- Main plate of a small four-rotor racing drone; everything else is fixed to it. Millimetres from the centre between the motors, x left, y aft.
- Motors, 14 across, at (±58, ±47.5), turned as suits. Four M2 x 5 screws on a 9 circle come from below and enter 2 to 3. The shaft end with its 3 mm clip projects 1.4 down.
- A speed controller, 25 x 12.3, lies between each motor and the body.
- M2 posts at (±11.5, -53.5), (±16, -18), (±14, 28).
- M2 board screws at (±10, -25), (±10, 3); the boards need air from below.
- Camera plate, 1.5 thick, upright at y = -49; its 20 wide foot passes through.
- Aerial tie at (-5, 40.5), legs 4.3 apart.
- Lift 1.3 N a motor; 100 N knocks at a motor are wanted.
- No carbon sheet in store. 3,000 a year.

The motor screws settle the thickness: 5 mm less 2 mm of engagement leaves 3 mm. With no carbon in store I have 3 mm sheet bought in, with plies in four directions, and rout all four arms in one piece. It is cut wet, as the dust harms lungs and conducts. The plate weighs 17.2 cm3 x 1.55 = 27 g, some 7 g more than one of 2.5 mm phenolic laminate.

Arms 14 mm wide carry the 12.3 mm controllers and end in eight-sided pads, 18 mm across, under the 14 mm motors. The rear arms slope 25° and meet the body further forward. Straight ones would need a body reaching y = 54.5; this one ends at 43.5. The front arms slope 11°.

In flight the rear arm's root sees 1.3 x 43 / 21 = 2.7 MPa. The 100 N knock asks for the carbon. In 2.5 mm phenolic laminate, at an allowed 75 MPa, the arm would bear about 25 N. A third window, between the rear board screws, would leave 11 mm of body there, which even in the 3 mm carbon would bear only 300 x 17 / 44.5 = 115 N in bending, too little once the twist is added. So the body is closed there. At an allowed 300 MPa the carbon arm bears 300 x 21 / 43 = 147 N, and the 23 mm of body at the rear board screws 300 x 35 / 44.5 = 236 N in bending. Beside the window at the middle posts, 21.6 mm of body bears 300 x 32.4 / 65.5 = 148 N. That meets the 100 N and leaves room for the twist.

A 4.2 mm hole under each motor clears the clip. Two windows let air up to the boards, and a 1.8 mm slot takes the camera plate. At 3 mm the plate lifts the posts 0.5 mm higher than a 2.5 mm one would, so the camera plate's designer is asked for 0.5 mm more height. The nose has a 17 mm notch.

The model, in build123d:

```python
"""Arm plate."""

from math import cos, radians, sin, tan
from build123d import *

MOTOR_X, MOTOR_Y = 58, 47.5
FRONT_SWEEP, REAR_SWEEP = 11, 25
ARM_W, PAD_W, PAD_NECK = 14, 18, 8.5
THICK = 3  # carbon, plies in four directions; the M2 x 5 motor screws enter 2
FRONT_POST, MID_POST, REAR_POST = (11.5, -53.5), (16, -18), (14, 28)
M2_CLEAR = 2.2
CLIP_HOLE = 4.2
VENTS = [(-38, (14, 9)), (-17.5, (12, 14))]  # y and size of the cooling windows under the boards; the body stays closed at the rear board screws, for knocks
NOSE_WINDOW = (17, 9.5)
WINDOW_R = 1.5
LOBE_R = 2.8
BODY_X = MID_POST[0] + 3
TIE_T = 0.7
TIE_SPAN = 3.6
AERIAL_X = -5
AERIAL_TIE_Y = 40.5
WAIST, TAIL = [(BODY_X, -16, 10), (13, 6, 12)], [(11, 43.5, 4)]
REAR_ROOTS = (18.5, 8), (16, 2)  # x and radius where the rear arm's two edges meet the body
CAMERA_Y = -49
SLOT_W = 1.8
EAR_W = 20
MOTOR_PCD = 9  # 11xx motor seat: four M2 on a 9 mm circle
STACK_Y, STACK_PITCH = -11, (20, 28)
ROTORS = {  # place, heading of the arm, heading of the blades, 1 for anticlockwise from above
    "front left": ((MOTOR_X, -MOTOR_Y), -FRONT_SWEEP, 107, -1),
    "front right": ((-MOTOR_X, -MOTOR_Y), 180 + FRONT_SWEEP, 106, 1),
    "rear right": ((-MOTOR_X, MOTOR_Y), 180 - REAR_SWEEP, 63, -1),
    "rear left": ((MOTOR_X, MOTOR_Y), REAR_SWEEP, 112, 1)}


def pair(x, y):
    return [(x, y), (-x, y)]


def turned(u, v, angle, about=(0, 0)):
    a = radians(angle)
    return about[0] + u * cos(a) - v * sin(a), about[1] + u * sin(a) + v * cos(a)


POSTS = pair(*FRONT_POST) + pair(*MID_POST) + pair(*REAR_POST)
STACK_HOLES = pair(STACK_PITCH[0] / 2, -STACK_PITCH[1] / 2) + pair(STACK_PITCH[0] / 2, STACK_PITCH[1] / 2)
STACK = [(x, y + STACK_Y) for x, y in STACK_HOLES]
BASE_HOLES = [turned(MOTOR_PCD / 2, 0, 45 + 90 * k) for k in range(4)]
MOTOR_SCREWS = [turned(*hole, heading, at) for at, heading, _, _ in ROTORS.values() for hole in BASE_HOLES]


def tie_holes(x, y):
    return [(x + side * (TIE_SPAN + TIE_T) / 2, y) for side in (1, -1)]


def rounded(corners):
    """A face through corners (x, y, radius), anticlockwise."""
    with BuildSketch(mode=Mode.PRIVATE) as face:
        Polygon(*[c[:2] for c in corners], align=None)
        for x, y, r in corners:
            if r:
                fillet(face.vertices().sort_by_distance((x, y, 0))[0], r)
    return face.sketch


def symmetric(half):
    """A face from the corners of its +x half, nose first."""
    return rounded(half + [(-x, y, r) for x, y, r in reversed(half)])


def arm_corners(rotor, front_root, rear_root):
    """An arm with its eight-sided motor pad, from the x of its front root to that of its rear root."""
    at, heading, _, _ = ROTORS[rotor]
    half, flat = ARM_W / 2, PAD_W / 2
    side = flat * tan(radians(22.5))
    root = lambda x, v: (x - at[0] + v * sin(radians(heading))) / cos(radians(heading))
    corners = [(root(front_root[0], -half), -half, front_root[1]), (-PAD_NECK, -half, 4), (-side, -flat, 4), (side, -flat, 3), (flat, -side, 3),
               (flat, side, 3), (side, flat, 3), (-side, flat, 4), (-PAD_NECK, half, 4), (root(rear_root[0], half), half, rear_root[1])]
    return [(*turned(u, v, heading, at), r) for u, v, r in corners]


notch, lobe, tip = NOSE_WINDOW[0] / 2, FRONT_POST[0] + LOBE_R, FRONT_POST[1] - LOBE_R
nose = [(notch, CAMERA_Y + SLOT_W / 2, 0), (notch, tip, 2.5), (lobe, tip, LOBE_R)]
front, rear = arm_corners("front left", (lobe, 3), (BODY_X, 3)), arm_corners("rear left", *REAR_ROOTS)
with BuildPart() as plate:
    with BuildSketch():
        add(symmetric(nose + front + WAIST + rear + TAIL))
        with Locations((0, CAMERA_Y)):  # takes the camera plate's ears
            SlotCenterToCenter(EAR_W + 0.2, SLOT_W, mode=Mode.SUBTRACT)
        for y, size in VENTS:
            with Locations((0, y)):
                RectangleRounded(*size, WINDOW_R, mode=Mode.SUBTRACT)
    extrude(amount=THICK)
    with Locations(*POSTS, *STACK, *MOTOR_SCREWS, *tie_holes(AERIAL_X, AERIAL_TIE_Y)):
        Hole(M2_CLEAR / 2)
    with Locations(*[at for at, *_ in ROTORS.values()]):
        Hole(CLIP_HOLE / 2)

result = plate.part
```
